- Joins one landing leg to the corner of a drone's frame. A broken leg is changed from below, with the frame left closed.
- Datum: centre of the corner's screw pattern, on the flat underside of the frame; x points outward.
- Frame: a lug 54 mm wide and 2 mm thick, under a block 36 mm long with M3 threads open downward at x = ±14, y = ±22.5. The lug has clearance holes for the screws.
- Leg: carbon tube 12 mm outside, 8 mm bore, splayed outward 20 degrees from upright. Its axis meets the underside at x = −5.8, and the foot's centre is 405 mm down that axis.
- Worst load: the full aircraft lands level at 1.5 m/s on feet that slide freely. The leg then bends its upper end with an estimated 71 N m, outward.
- Used outdoors on wet grass. Yearly need: 8.

Bending decides this piece. A socket of 16 mm outside with a 12.2 mm bore has a section modulus of 266 mm³, so 71 N m gives 270 MPa at its root, and an estimated 420 in the fillet there. 6061 would yield; 7075-T6 yields at about 500, so I mill it from that. It is then anodised all over, the bore too, or it would corrode against the carbon tube in the wet.

The socket is 28 mm deep, more than twice the tube's diameter, and meets the plate in an R3 fillet. The plate is 36 x 54 x 5 mm and covers the block, with four 3.4 mm holes for screws from below.

The tube is bonded in with 0.1 mm of glue all round. The tube's upper end is plugged first, and the epoxy put in at the socket's floor with the mouth held up; an open 8 mm bore would swallow it. The epoxy then rises round the tube until it shows at the mouth. On its way it passes a 2.5 mm hole in the socket's side, 21 mm from the floor, which shows that it has come that far. Clear tape round the socket keeps the hole shut until the epoxy has set; left open, it would let the epoxy out and leave the last 7 mm to the mouth dry. The hole sits on the flank, where outward bending puts the least stress. A 0.5 mm chamfer at the mouth guides the tube in.

The part in FreeCAD (millimetres):

```python
"""Leg fitting. Origin: where the leg's axis meets the underside of the fitting's own plate, 4 mm inward of the brief's datum and 5 mm below it; z points up.
A full aircraft that lands at 1.5 m/s on feet that slide freely puts 71 N m into it: 270 MPa at the socket's root and 420 in its fillet, hence 7075, which yields at 500."""

import FreeCAD as App
import Part
from FreeCAD import Vector

M3_CLEAR = 3.4
LEAD_IN = 0.5
BOND = 0.2  # glue gap, on the diameter
PLATE_R = 2.5
BLOCK_R, BLOCK_L, BLOCK_W = 214, 36, 54
BLOCK_BOLTS = [(x, y) for x in (-14, 14) for y in (-22.5, 22.5)]
LEG_R = 210
LEG_SPLAY = 20
LEG_D = 12
LEG_PLATE_T, SOCKET_D, SOCKET_L, SOCKET_DEEP, SOCKET_FILLET = 5, 16, 28, 28, 3
WITNESS_D, WITNESS_AT = 2.5, 21  # epoxy shows here, under clear tape, once it has risen this far from the socket's floor
ALONG_LEG = App.Placement(Vector(0, 0, 0), App.Rotation(Vector(0, 1, 0), -LEG_SPLAY)).toMatrix()


def round_edges(part, radius):
    return [e for e in part.Edges if isinstance(e.Curve, Part.Circle) and abs(e.Curve.Radius - radius) < 0.01]


socket = Part.makeCylinder(SOCKET_D / 2, 2 * SOCKET_L, Vector(0, 0, -SOCKET_L)).transformed(ALONG_LEG)
socket = socket.cut(Part.makeBox(4 * SOCKET_L, 4 * SOCKET_L, 2 * SOCKET_L, Vector(-2 * SOCKET_L, -2 * SOCKET_L, 1)))

plate = Part.makeBox(BLOCK_L, BLOCK_W, LEG_PLATE_T, Vector(BLOCK_R - LEG_R - BLOCK_L / 2, -BLOCK_W / 2, 0))
plate = plate.makeFillet(PLATE_R, [e for e in plate.Edges if abs(e.Length - LEG_PLATE_T) < 0.01])

fitting = plate.fuse(socket).removeSplitter()
fitting = fitting.makeFillet(SOCKET_FILLET, [e for e in fitting.Edges if isinstance(e.Curve, Part.Ellipse)])

bore = Part.makeCylinder((LEG_D + BOND) / 2, SOCKET_DEEP, Vector(0, 0, -SOCKET_L)).transformed(ALONG_LEG)
fitting = fitting.cut(bore)
mouth = min(round_edges(fitting, (LEG_D + BOND) / 2), key=lambda e: e.CenterOfMass.z)
fitting = fitting.makeChamfer(LEAD_IN, [mouth])

witness = Part.makeCylinder(WITNESS_D / 2, SOCKET_D, Vector(0, 0, -WITNESS_AT), Vector(0, -1, 0))
fitting = fitting.cut(witness.transformed(ALONG_LEG))
for x, y in BLOCK_BOLTS:
    fitting = fitting.cut(Part.makeCylinder(M3_CLEAR / 2, LEG_PLATE_T, Vector(BLOCK_R - LEG_R + x, y, 0)))

result = fitting
Part.show(result)
```
